- End stop for the carriage of a small electric slide. The carriage also runs gently against it to find its zero.
- It sits in a round pocket in the end cap: 23 mm across and 2 deep, widened to 24.2 over the inner 1 mm. The pocket's floor is open inside 19.6 mm.
- A 12 mm screw turns through its middle and must not touch it.
- The carriage meets it with a flat face, which must stop 7 mm from the cap's face.
- Load: a steady push of 470 N; once in a while a runaway at 250 mm/s, about 0.9 J.
- It must go in by hand, without tools or glue.
- Indoor air, a little grease.
- 8,000 a year.

A stop that takes both a steady push and a knock wants a tough elastomer, so this is a ring moulded in TPU. It is 9 mm long: 2 in the pocket and 7 standing out.

A bead 24 mm across, 0.9 mm up from the base, snaps into the widened part of the pocket. The mould parts at the bead, the widest line, and above it the body tapers from 23 to 22.4 for release. The bore is 15 mm, which leaves 1.5 mm round the screw.

The rounded tip has a flat of about 90 mm², so 470 N presses with 5.2 MPa at first contact, and less as the ring flattens. Stopping 0.9 J within 2 mm takes 450 N on average. How far the ring really gives in a runaway has to be tested.

The part in FreeCAD (millimetres):

```python
"""Buffer. Its bead snaps into the groove of the cap's pocket. z runs from its base, on the pocket's floor, toward the carriage."""

import FreeCAD as App
import Part
from FreeCAD import Vector

BUFFER_D = 23
BUFFER_BORE = 15
BUFFER_L = 9
BEAD_GROOVE_D, BEAD_GROOVE_W, BEAD_Z = 24.2, 1, 0.9


def turned(outline):
    """A solid of revolution about z from (diameter, z) corners."""
    points = [Vector(d / 2, 0, z) for d, z in outline]
    section = Part.Face(Part.makePolygon(points + points[:1]))
    return section.revolve(Vector(0, 0, 0), Vector(0, 0, 1), 360)


buffer = turned([(BUFFER_BORE, 0), (BUFFER_D - 0.2, 0), (BEAD_GROOVE_D - 0.2, BEAD_Z), (BUFFER_D, BEAD_GROOVE_W), (BUFFER_D - 0.6, BUFFER_L), (BUFFER_BORE + 0.5, BUFFER_L)])
buffer = buffer.makeFillet(1, [e for e in buffer.Edges if e.CenterOfMass.z > BUFFER_L - 0.01])

result = buffer
Part.show(result)
```
